- Covers a 300 V gel tank, carries both electrical connectors and keeps fingers out.
- Datum: centre of the tank, plane of its rim (z = 0).
- Rim: side walls at y = ±129 to ±135, for |x| = 126 to 193; end walls at x = ±185 to ±193, for |y| up to 96.
- To be covered: terminal ledges out to x = ±215 and tray lips out to y = ±143. Skirts 4 mm thick hang outside the lips, and beyond the ledges.
- Connectors: M14 × 1 spigots, 6 mm long, at (204, 110) and (−204, −110).
- Guide posts: 8 mm diameter with coned 5.5 mm tips, at (204, 77) and (−204, −67). They rise to z = 29, past the contact pins at z = 21. The posts must guide the lid on, and stop it if it is turned end for end.
- Must release vapour and 3.4 ml of gas a minute.
- Load: 150 N from a palm at the centre.
- Damp air, detergent, bleach. 300 a year.

The lid is a flat plate of 6 mm cast acrylic, 446 × 289 mm with 10 mm corner radii. That thickness takes the connectors' full thread. The long edges lie at y = ±144.5, so skirts cemented to them clear the lips by 1.5 mm. The ends reach 8 mm past the ledges, enough for a 4 mm skirt underneath and 4 mm of air.

Ten slots, 4 × 200 mm, let out gas but not a finger in. A palm over three of the 23.5 mm webs gives 50 × 200 / 4 / 141 = 18 MPa. The 44.5 mm strips beside the slots span 252 mm and reach 75 × 252 / 4 / 267 = 18 MPa too. Acrylic breaks at about 70 MPa.

The post holes are 9.5 mm, countersunk to 13 mm from below, so they catch the tips from 3.5 mm aside. On a reversed lid each hole is 10 mm off its post. The tips then miss the countersinks and hold the lid up; pushed 10 mm aside, it stands on the pins.

CAD program (build123d, mm):

```python
"""Lid."""

from build123d import *

SHEET = 6
BODY_L = 386
LEDGE_W = 22
POLE_X, PIN_Y = BODY_L / 2 + LEDGE_W / 2, 110
POST_YS = [77, 67]  # black, red: the key, by which a reversed lid stands on both posts with neither contact made
POSTS = [(POLE_X, POST_YS[0]), (-POLE_X, -POST_YS[1])]
POST_D = 8
POST_PLAY = 1.5
POST_SINK = 13
LID_L, LID_W, LID_R = 446, 289, 10  # wide enough for the long skirts to pass outside the tray's lips
VENTS, VENT_PITCH, VENT_L, VENT_W = 10, 27.5, 200, 4
SPIGOT_M = 14

with BuildPart() as lid:
    with BuildSketch():
        RectangleRounded(LID_L, LID_W, LID_R)
        with GridLocations(VENT_PITCH, 0, VENTS, 1):
            SlotOverall(VENT_L, VENT_W, rotation=90, mode=Mode.SUBTRACT)
    extrude(amount=SHEET)
    with Locations((POLE_X, PIN_Y), (-POLE_X, -PIN_Y)):
        Hole(SPIGOT_M / 2)
    with Locations([Pos(x, y) * Rot(180, 0, 0) for x, y in POSTS]):
        CounterSinkHole((POST_D + POST_PLAY) / 2, POST_SINK / 2, counter_sink_angle=90)

result = lid.part
```
